- A pane in the right flank of a robot vacuum's bumper. A laser distance sensor behind it looks out at the wall alongside.
- The bumper's face is a cone about the body's upright axis: radius 174 at 20 mm above the floor, 173.4 at 80 mm.
- The recess for the pane is 40.5 wide, 29 high and 1.2 deep, with corners of radius 4. Its middle is 27.2 forward of the axis and 49.5 above the floor, and its sides run straight inward, square to the direction of travel.
- Inside the recess is an opening of 35.5 x 24.
- The pane must not stand proud, because the flank rubs along furniture. It should look black, and pass the laser's light.
- 300,000 a year.

The pane must be clear to one wavelength, dark to the eye and hard to crack. Polycarbonate with a dye that passes the laser does that, and moulding gives the curve for nothing.

The outline is 0.2 smaller than the recess all round: 40.1 x 28.6, with corners of 3.8. That leaves a ledge 2.3 wide round the opening for glue.

Both faces follow the bumper's cone, so the pane is an even 1.07 thick and doesn't bend the beam like a lens. It sits 0.1 below the bumper's face, so furniture touches the bumper first, and 0.03 remains behind it for adhesive. The edges are straight in the line of draw; at this height they need no draft. The gate goes on the top edge, away from the beam.

CAD program (CadQuery, mm):

```python
"""Side window."""

from math import cos, radians
import cadquery as cq

R_BODY = 174
R_TOP = 173.4
Z_SKIRT = 20
Z_RIM = 80
SIDE_WINDOW = (-81, 40.5, 29, 49.5)  # direction, width, height, z
PANE = 1.2


def skin(outer, inner):
    """The layer between two insets from the side wall's face."""
    return (
        cq.Workplane("XZ")
        .polyline([
            (R_BODY - inner, Z_SKIRT),
            (R_BODY - outer, Z_SKIRT),
            (R_TOP - outer, Z_RIM),
            (R_TOP - inner, Z_RIM),
        ])
        .close()
        .revolve(360, (0, 0), (0, 1))
    )


def window_prism(window, grow=0):
    """A window's outline, carried through the wall along Y."""
    angle, width, height, z = window
    along = R_BODY * cos(radians(angle))
    return (
        cq.Workplane("XZ", origin=(along, -150, z))
        .rect(width + 2 * grow, height + 2 * grow)
        .extrude(50)
        .edges("|Y")
        .fillet(4 + grow)
    )


result = window_prism(SIDE_WINDOW, -0.2).intersect(skin(0.1, PANE - 0.03))
```
